A hollow sheet-steel column holds a pallet deck above a vehicle's turntable. Design the piece that fastens the column's lower end to the turntable; 1,000 a year.

All positions are from the turntable's centre. The column is a square, 500 mm across flats, with its corners cut back 105 mm along each side. Its wall is 2 mm thick, with bends of 4 mm inside radius. The turntable has eight M10 threads on a 420 mm circle, the first on the middle of a flat, and two 8 mm dowels on the same circle at 22.5 and 202.5 degrees. Inside them stand twelve screw heads, 16 mm wide and 10 mm high, on a 305 mm circle. A camera looks up through the middle 200 mm.

The foot carries 9.8 kN downward and a tilting moment of up to 1.7 kNm. The column must come off for service.

The load comes down the column's wall, and the screws are inside it, so the foot is a flat ring that fills the column's end. It is laser-cut from 6 mm S235 and welded in flush with the wall's lower edge, so wall and ring both rest on the turntable.

Its outline follows the column's inside with 0.1 mm to spare. Corners of 8 mm radius stay clear of the 4 mm bends.

Tilting pulls the worst screw with 4 x 1,700 / (8 x 0.42) = 2.0 kN, less its 1.2 kN share of the weight. The remaining 0.8 kN bends the ring between screw and wall. Over a strip twice as wide as that lever, this is 3 x 800 / 6² = 67 MPa.

The 370 mm opening clears the screw heads, which reach 321 mm across, and the camera's view. The dowel holes are 8.3 mm, so the column drops on by hand and still finds its heading.

CAD program (CadQuery, mm):

```python
"""Pedestal foot."""

import math
import cadquery as cq


def sin(a):
    return math.sin(math.radians(a))


def cos(a):
    return math.cos(math.radians(a))


def tan(a):
    return math.tan(math.radians(a))


def polar(r, a, centre=(0, 0)):
    return centre[0] + r * cos(a), centre[1] + r * sin(a)


def circle_of(d, count, start=0, centre=(0, 0)):
    return [polar(d / 2, start + 360 * k / count, centre) for k in range(count)]


CLEAR = {3: 3.4, 4: 4.5, 5: 5.5, 6: 6.6, 8: 9, 10: 11}  # ISO 273 medium
DOWEL_D = 8
BRACKET_R = 4
COLUMN_W, COLUMN_CUT, COLUMN_T = 500, 105, 2
FOOT_T, FOOT_HOLE_D, FOOT_BOLTS, FOOT_DOWELS = 6, 370, circle_of(420, 8), circle_of(420, 2, 22.5)


def octagon(half):
    """The corners of the column's section, for a given half width."""
    short = COLUMN_W / 2 - COLUMN_CUT - (COLUMN_W / 2 - half) * tan(22.5)
    upper = [(half, short), (short, half), (-short, half), (-half, short)]
    return upper + [(-x, -y) for x, y in upper]


foot = (
    cq.Workplane("XY")
    .polyline(octagon(COLUMN_W / 2 - COLUMN_T - 0.1))
    .close()
    .extrude(FOOT_T)
    .edges("|Z")
    .fillet(2 * BRACKET_R)
    .faces(">Z")
    .workplane(origin=(0, 0, 0))
    .hole(FOOT_HOLE_D)
    .pushPoints(FOOT_BOLTS)
    .hole(CLEAR[10])
    .pushPoints(FOOT_DOWELS)
    .hole(DOWEL_D + 0.3)
)

result = foot
```
